A servo shifts a gearbox by lifting a sliding shaft from below. This part holds the servo under a 3 mm plate and ends the shaft's travel. x and y are from the gearbox's datum; depth counts down from the plate's underside.

- Standard servo, 40 x 20, lying with its output toward -y at x = -49, depth 24.5. The backs of its ears are at y = 56.5. Its four holes are at x = -83 and -35, depths 19.5 and 29.5.
- The sliding shaft at (-77.6, 37.7) carries a shoe, 14.5 across. The shoe must stop at depth 3.8, against up to 70 N upward.
- Bearing inner rings turn flush with the plate at (-77.6, 37.7) and (-48, 62.1) and must not rub.
- A second plate lies at depth 35. A standoff, 8 across flats, stands at (-92, 50), and a 47 mm spool turns about (-50, 11).
- Servo stall torque 2 N m.
- The servo's lever reaches from its output to under the shoe, in y = 35.5 to 40.5. With the shoe at its stop, the lever's upper edge is at depth 11.1 at x = -69, and deeper to the right of that.
- One per gearbox, 4 a year.

The stop and the servo's seat belong in one piece, so that the lever's end position does not depend on two parts. It is printed in PLA on its back, which suits a frame with several steps.

The servo slides in from the front between two posts under a lintel 14.2 deep. The ears rest at y = 56.5 against 8 mm of plastic with heat-set M3 inserts. At stall the lever's 70 N puts about 62 N across the pair of screws at x = -83, and 8 N across the other pair. It also acts 18.8 in front of the ears: that 1.3 N m, over the 10 between the upper and lower screws, pulls on the upper two with about 130 N together, which M3 inserts in PLA hold.

A ledge 3.8 thick reaches forward over the rear edge of the shoe. Except at a shallow recess, the plate lies directly on it, so the 70 N presses the ledge against metal with little bending.

Two M4 screws through the plate hold the mount by inserts, one in a forward beam and one at the right. The beam stops at y = 37.5, 3 mm from the spool. It is 10.5 deep: that clears the lever by 0.6 at the stop and leaves 1.5 under the insert's hole. At 11 deep, the lever would pass only 0.1 under its left end; a print can be out by more, and the lever would then strike the beam before the shoe meets the ledge. Shallow recesses, 12.8 across, keep the top clear of the turning inner rings. The posts end 0.2 above the second plate.

The part in CadQuery (millimetres):

```python
"""Servo mount. Hangs under the 3 mm plate, whose underside is z = 0; its ledge stops the shaft's shoe.
Heights among the constants count up from the gearbox's datum, 51 below that underside."""

import math
import cadquery as cq


def polar(start, length, angle):
    """The point that lies length from start, at angle to +x."""
    return start[0] + length * math.cos(math.radians(angle)), start[1] + length * math.sin(math.radians(angle))


PLATE_T = 3
STUB = 13
OUTER_BAY = 35
BOTTOM_Z = STUB
LOWER_Z = BOTTOM_Z + PLATE_T + OUTER_BAY
INSERT_M3, INSERT_M4 = (4, 5), (5, 8)  # heat-set
SLEEVE_BORE = 11.8
MODULE = 0.8
MIDDLE_TEETH = 48
SHIFT_TRAVEL, SHIFT_OVERRUN = 12, 0.2
SERVO_X, SERVO_Y, SERVO_Z = -49, 56.5, 26.5
SERVO_L, SERVO_W, SERVO_OFFSET, SERVO_HOLES = 40, 20, 10, (48, 10)
SHOE_Z = 29.5
SHOE_H = 5.5
MOUNT_X, MOUNT_POST = (-87, -27), 4
MOUNT_Y, MOUNT_LEDGE_Y, MOUNT_BEAM = (47, 64.5), 42.5, (-69, -37, 37.5, 40.5)  # the beam clears the lever by 0.6 at the stop
MOUNT_SCREWS = ((-62, 42), (-34, 55))
GEAR_CENTRES = MODULE * MIDDLE_TEETH
SHIFT_ANGLE = 136
LAY_ANGLE = 39.5
LIFT = (-50, 11)
SHIFT = polar(LIFT, GEAR_CENTRES, SHIFT_ANGLE)
LAY = polar(SHIFT, GEAR_CENTRES, LAY_ANGLE)
SHOE_STOP_Z = SHOE_Z + SHOE_H + SHIFT_TRAVEL + SHIFT_OVERRUN

SERVO_EARS = [(SERVO_OFFSET + i * SERVO_HOLES[0] / 2, j * SERVO_HOLES[1] / 2) for i in (-1, 1) for j in (-1, 1)]

foot, middle = BOTTOM_Z + PLATE_T + 0.2 - LOWER_Z, SERVO_X - SERVO_OFFSET
lintel = SERVO_Z + SERVO_W / 2 + 0.3 - LOWER_Z


def block(x0, x1, y0, y1, z0, z1):
    return cq.Workplane("XY").box(x1 - x0, y1 - y0, z1 - z0, centered=False).translate((x0, y0, z0))


ears = (
    cq.Workplane("XZ", origin=(0, SERVO_Y, 0))
    .pushPoints([(SERVO_X - x, SERVO_Z + z - LOWER_Z) for x, z in SERVO_EARS])
    .circle(INSERT_M3[0] / 2)
    .extrude(-(MOUNT_Y[1] - SERVO_Y))
)

result = (
    block(*MOUNT_X, *MOUNT_Y, foot, 0)
    .union(block(MOUNT_X[0], MOUNT_BEAM[0], MOUNT_LEDGE_Y, MOUNT_Y[0], SHOE_STOP_Z - LOWER_Z, 0))
    .union(block(*MOUNT_BEAM[:3], MOUNT_Y[0], MOUNT_BEAM[3] - LOWER_Z, 0))
    .cut(block(middle - SERVO_L / 2 - 0.3, middle + SERVO_L / 2 + 0.3, *MOUNT_Y, foot, lintel))
    .cut(block(MOUNT_X[0], MOUNT_X[1] - MOUNT_POST, MOUNT_Y[0], SERVO_Y, foot, lintel))
    .cut(ears)
    .pushPoints(MOUNT_SCREWS)
    .circle(INSERT_M4[0] / 2)
    .cutBlind(-INSERT_M4[1] - 1)
    .pushPoints([LAY, SHIFT])
    .circle((SLEEVE_BORE + 1) / 2)
    .cutBlind(-1)
)
```
